A hand latch on the lid of a pool robot rocks on one pin, and we need that pin.

- The latch lies in a pocket of the plastic lid. At the pivot the pocket is 117 mm wide, and its side walls are 2.5 mm thick, so their outer faces are 122 mm apart.
- The latch's two side walls stand 4 mm inside the pocket's walls. The latch swings 18° by hand.
- The bores in lid and latch will be made to suit the pin. It must stay fixed in the lid and let the latch turn.
- Load: an 11 N spring and a 5 N finger pull, both upward on the latch.
- It goes in from one side, after the latch and its spring.
- Nothing may stand out beyond the lid's walls.
- Chlorinated water, wet and dry by turns.
- 20,000 a year.

Each end carries half of 16 N. Taken to the middle of the latch's wall, about 5 mm from the lid's wall, that is 40 N mm. A 3 mm pin sees 40 / 2.65 = 15 MPa, so strength is no issue. The diameter mainly keeps a 122 mm length straight while it is pushed through four walls.

Stainless 316 stands the chlorine. Ground bar already has the finish and size a pivot wants, so the pin is cut off, faced and chamfered 0.3 mm at both ends to find the bores.

One end is knurled and bites in the lid's wall. That fixes the pin without a head or clip, so it can end flush with both outer faces. The rest stays plain for the latch to turn on.

A pin smooth from end to end would have only the squeeze of the lid's bores to hold it, and plastic slackens with time. So a straight knurl runs over the last 3 mm, raised to 3.1 mm across: its ridges stand 0.05 mm out of the bar and bite that much deeper. It is on the end that goes in last, so that it cuts only the wall it stays in; it reaches 0.5 mm into the 4 mm gap and clears the latch.

CAD program (build123d, mm):

```python
"""Latch pin, along Z. The knurl at its upper end, which goes in last, holds in the lid."""

from build123d import *

WALL = 2.5
PIN_D = 3
POCKET_Y = (58.5, 43)


def spun(*points):
    """An outline (r, z) revolved about Z."""
    with BuildPart() as body:
        with BuildSketch(Plane.XZ):
            Polygon(*points, align=None)
        revolve(axis=Axis.Z)
    return body.part


LATCH_PIN_L = 2 * (POCKET_Y[0] + WALL)
KNURL_D, KNURL_L, KNURL_RIDGES = 3.1, 3, 18

r, crest = PIN_D / 2, KNURL_D / 2
with BuildPart() as pin:
    add(spun((0, 0), (r - 0.3, 0), (r, 0.3), (r, LATCH_PIN_L - 0.3), (r - 0.3, LATCH_PIN_L), (0, LATCH_PIN_L)))
    with BuildSketch(Plane.XY.offset(LATCH_PIN_L - KNURL_L)):  # ridges of the straight knurl
        with PolarLocations(0, KNURL_RIDGES):
            Polygon((crest - 0.15, -0.15), (crest, 0), (crest - 0.15, 0.15), align=None)
    extrude(amount=KNURL_L - 0.4)  # ends just short of the chamfer

result = pin.part
```
